The electronics box on a robot's frame has to stay dry and free of dust behind a flat steel lid. Design the seal between them.

The box is cast iron, and its rim is left as cast, so it is neither flat nor smooth. Origin: the middle of the opening. The opening is 276 x 154 with corners of 24 radius, and the rim is 14 wide. The lid is 312 x 182 with 10 mm corners. Four M6 screws hold it, at 145 to each side and 71 up and down. Each passes through a steel sleeve, 10 outside and 4 long, which stops the lid at that distance from the rim.

Fitters open the lid now and then and should be able to use the seal again. It is one for each robot, so 1,500 a year.

A rough rim needs something soft and thick, not a thin rubber sheet, and it must not soak up water. I choose closed-cell sponge, 6 mm thick. The sleeves stop the lid at 4 mm, so the sponge is squeezed by a third: enough to follow the cast skin, and never crushed by an eager fitter, which lets it be used again.

The outline is the lid's, so the edges show at once whether it lies straight. The window is the box's opening, so nothing hangs into the room.

The holes are 10 mm and fit round the sleeves, which hold the gasket in place while the lid goes on. They lie beside the rounded corners of the window, where almost 7 mm of sponge remains between hole and room. A steel-rule die cuts outline, window and holes in one stroke.

CAD program (OpenSCAD, mm):

```openscad
// Box gasket.

$fn = 96;

SPONGE = 6;
GASKET_STOP_D = 10;
BOX_HALF = 152;
BOX_LOW = 500;
BOX_TOP = 682;
BOX_WALL = 14;
BOX_COVER = [2 * BOX_HALF + 8, BOX_TOP - BOX_LOW];
BOX_COVER_R = 10;
BOX_COVER_SCREWS = corners_of(2 * BOX_HALF - BOX_WALL, BOX_TOP - BOX_LOW - 40);
BOX_ROOM = [2 * (BOX_HALF - BOX_WALL), BOX_TOP - BOX_LOW - 2 * BOX_WALL];
BOX_ROOM_R = 24;

function corners_of(length, width) =
    [for (c = [[1, 1], [-1, 1], [-1, -1], [1, -1]]) [c[0] * length / 2, c[1] * width / 2]];

module panel(size, radius = 6) {
    offset(r = radius)
        square([size[0] - 2 * radius, size[1] - 2 * radius], center = true);
}

linear_extrude(height = SPONGE)
    difference() {
        panel(BOX_COVER, BOX_COVER_R);
        for (p = BOX_COVER_SCREWS)
            translate(p) circle(d = GASKET_STOP_D);
        panel(BOX_ROOM, BOX_ROOM_R);
    }
```
